This pane carries a robot's face, about 55 g of displays, in an opening 104 by 110 mm with 8 mm corners, and lets small moving horns behind it show faintly. From the opening's middle, it is held by 2.2 mm screws on posts at (±30, -43) and (±30, -16) mm; two eye modules take 1.7 mm screws at (±6.2, 10.8) and (±6.2, 29.6), with plugs 2.5 wide and 17.8 long reaching back at (±2.9, 20.2); an 86 by 50 mouth display is taped on at (0, -29.5), its 20 by 4.4 socket also reaching back. Each brow has two 0.7 mm wire legs, 2 mm apart, that pass through and swing 20° each way on a 6.9 mm radius about (±28.2, 41); 50 panes are made a year.

The horns should show and the wiring shouldn't, which calls for smoked acrylic. At 1.5 mm it is stiff enough for 55 g, and the laser cuts every opening in the same pass, so they agree with each other.

The outline is 103.6 by 109.6 mm, 0.2 mm clear all round. One slot of 8.6 by 18.2 mm takes both eye plugs, with 0.1 to 0.2 mm to spare at each side. It leaves only 0.9 mm of sheet beside the eye screws' holes, the pane's weakest spot, so those screws need backing from behind and a light hand.

The mouth's socket gets 23 by 7 mm. The brow slots are 9.6 by 3.6 mm: at 20° the legs reach 3.6 mm from the middle, which leaves 1.2 mm at the ends and about 1 mm above and below.

The part in CadQuery (millimetres):

```python
"""Front pane."""

import math
import cadquery as cq

PLAY = 0.2  # a side, between the pane and its opening
CUBE_W = 118
CUBE_Z0 = 193
CUBE_H = 124
CUBE_CORNER = 15
BAR = 7
PANE_T = 1.5
PANE_SCREWS = [(s * 30, z) for z in (212, 239) for s in (1, -1)]  # behind the mouth
EYE_X = 28.2
EYE_Z = 275.2
EYE_HOLE = (22, 9.4)
MOUTH_Z = 225.5
HORN_Z = 296
BROW_ARCH_R = 34
BROW_ARCH_DROP = 24.7
BROW_SPAN = 44
BROW_LEG_Z = round(BROW_ARCH_R * math.cos(math.radians(BROW_SPAN / 2)) - BROW_ARCH_DROP, 2)


def rounded(w, h, r, at=((0, 0),)):
    return cq.Workplane("XY").pushPoints(at).rect(w, h).extrude(PANE_T).edges("|Z").fillet(r)


CUBE_MID = CUBE_Z0 + CUBE_H / 2
FRONT_WINDOW = (CUBE_W - 2 * BAR, CUBE_H - 2 * BAR, CUBE_CORNER - BAR)


def window_pane():
    w, h, r = FRONT_WINDOW
    return rounded(w - 2 * PLAY, h - 2 * PLAY, r)


EYE_SCREWS = [(s * (EYE_X - EYE_HOLE[0]), EYE_Z + t * EYE_HOLE[1]) for s in (1, -1) for t in (1, -1)]


def on_pane(places):
    return [(x, z - CUBE_MID) for x, z in places]


result = (
    window_pane()
    .cut(cq.Workplane("XY").pushPoints(on_pane(PANE_SCREWS)).circle(2.6 / 2).extrude(PANE_T))
    .cut(cq.Workplane("XY").pushPoints(on_pane(EYE_SCREWS)).circle(2.1 / 2).extrude(PANE_T))
    .cut(rounded(8.6, 18.2, 0.3, on_pane([(0, EYE_Z)])))  # the eyes' headers and plugs
    .cut(rounded(23, 7, 1, on_pane([(0, MOUTH_Z)])))  # the mouth's socket
    .cut(rounded(9.6, 3.6, 1.5, on_pane([(s * EYE_X, HORN_Z + BROW_LEG_Z - 0.3) for s in (1, -1)])))  # the brows' legs
)
```
